The board under a drawing robot's A4 sheet. It rides out to visitors, who change the paper. Datum: the middle of the closed paper frame, 163 mm behind the board's front edge and midway across it, y away from the visitor.
- Carried from below on two flanges, M3 screws at x ±55, y 51 and 95. Nothing may stand up under the sheet.
- A plastic skid of the same outline is screwed on from below at x ±108, y −125, 15 and 125. It rests on the table if someone presses hard.
- Two 9.5 mm square bars on top, at x ±117.8, carry the hinge of a paper frame, 225 x 300 mm. Three M3 screws each, at y −138, 0 and 132.
- The frame's lifting lug, 18 mm wide, reaches y −158; a finger must get under it. Magnets 10 x 3 mm at (±50, −143) hold the frame shut.
- The sheet, its rear edge at y 139, is dropped in with 2 mm of play a side.
- The pen presses with up to 3 N.
- Four a year.

The sheet needs a flat, hard bed that hardly gives under the pen. A 4.76 mm plate of aluminium 5052 stays flat after laser cutting. From the carrying flanges it reaches 206 mm toward the visitor, and 3 N at that edge bends it by about 0.06 mm.

It measures 250 x 323 mm, enough for the sheet and both hinge bars. The screws into the flanges are countersunk, so the paper lies smooth. Bars and skid are screwed into threads in the plate itself, without nuts.

Four 3 mm pins in reamed holes place the sheet: two beside it near the front, 214 mm apart in the clear, and two behind it. A recess 9 mm deep in the front edge lets a finger under the frame's lug. The magnets are glued into 10.3 mm holes. Both faces are chamfered, since visitors handle the edges.

CAD program (CadQuery, mm):

```python
"""Tray plate."""

import cadquery as cq

TRAY_Y = -400
CLEAR = {3: 3.4, 4: 4.5, 5: 5.5, 6: 6.6, 8: 9}  # ISO 273 clearance holes
EDGE_BREAK = 0.4


def grid(xs, ys):
    return [(x, y) for x in xs for y in ys]


def both(value, about=0):
    return about - value, about + value


MAGNET_HOLE = 10.3
FRAME_SIZE = (225, 300)
FRAME_RAIL = 14
FRAME_END_Y = (FRAME_SIZE[1] - FRAME_RAIL) / 2
PIVOT_Y = FRAME_SIZE[1] / 2 - 4
SHEET_PIN, SHEET_PIN_SEAT, SHEET_PLAY = (3, 6), 2.98, 2
CATCHES = grid(both(50), [-FRAME_END_Y])
TRAY_T = 4.76
TRAY_HALF = 125
TRAY_LENGTH = (-163, 160)
SKID_SCREWS = grid(both(108), (-125, 15, 125))
PAPER = (210, 297)
PAPER_BACK = PIVOT_Y - 7
SHEET_PINS = grid(both((PAPER[0] + SHEET_PIN[0]) / 2 + SHEET_PLAY), [-138]) + grid(both(70), [PAPER_BACK + SHEET_PIN[0] / 2])
SIDE_BAR = 9.525
SIDE_BAR_X, SIDE_BAR_SCREWS = FRAME_SIZE[0] / 2 + 0.5 + SIDE_BAR / 2, (-138, 0, 132)
CARRIAGE_Y = -327
BLADE_SCREWS = grid([55], both(22))
TRAY_SCREWS = [(side * x, y + CARRIAGE_Y - TRAY_Y) for side in (-1, 1) for x, y in BLADE_SCREWS]
CSK_D = 6.8  # ISO 10642 M3

front, back = TRAY_LENGTH


def at_notch_mouth(edge):
    centre = edge.Center()
    return abs(centre.x) < 15 and abs(centre.y - front) < 0.1


plate = (
    cq.Workplane("XY")
    .polyline([
        (-TRAY_HALF, front), (-14, front), (-12, front + 9), (12, front + 9),
        (14, front), (TRAY_HALF, front), (TRAY_HALF, back), (-TRAY_HALF, back),
    ])
    .close()
    .extrude(TRAY_T)
)
plate = plate.edges("|Z").filter(lambda e: not at_notch_mouth(e)).fillet(3)
plate = plate.edges("|Z").filter(at_notch_mouth).fillet(1)
plate = plate.faces("|Z").edges().chamfer(EDGE_BREAK)

result = (
    plate.faces(">Z").workplane(origin=(0, 0, TRAY_T))
    .pushPoints(TRAY_SCREWS).cskHole(CLEAR[3], CSK_D, 90)
    .pushPoints(grid(both(SIDE_BAR_X), SIDE_BAR_SCREWS) + SKID_SCREWS).hole(3)
    .pushPoints(SHEET_PINS).hole(SHEET_PIN_SEAT)
    .pushPoints(CATCHES).hole(MAGNET_HOLE)
)
```
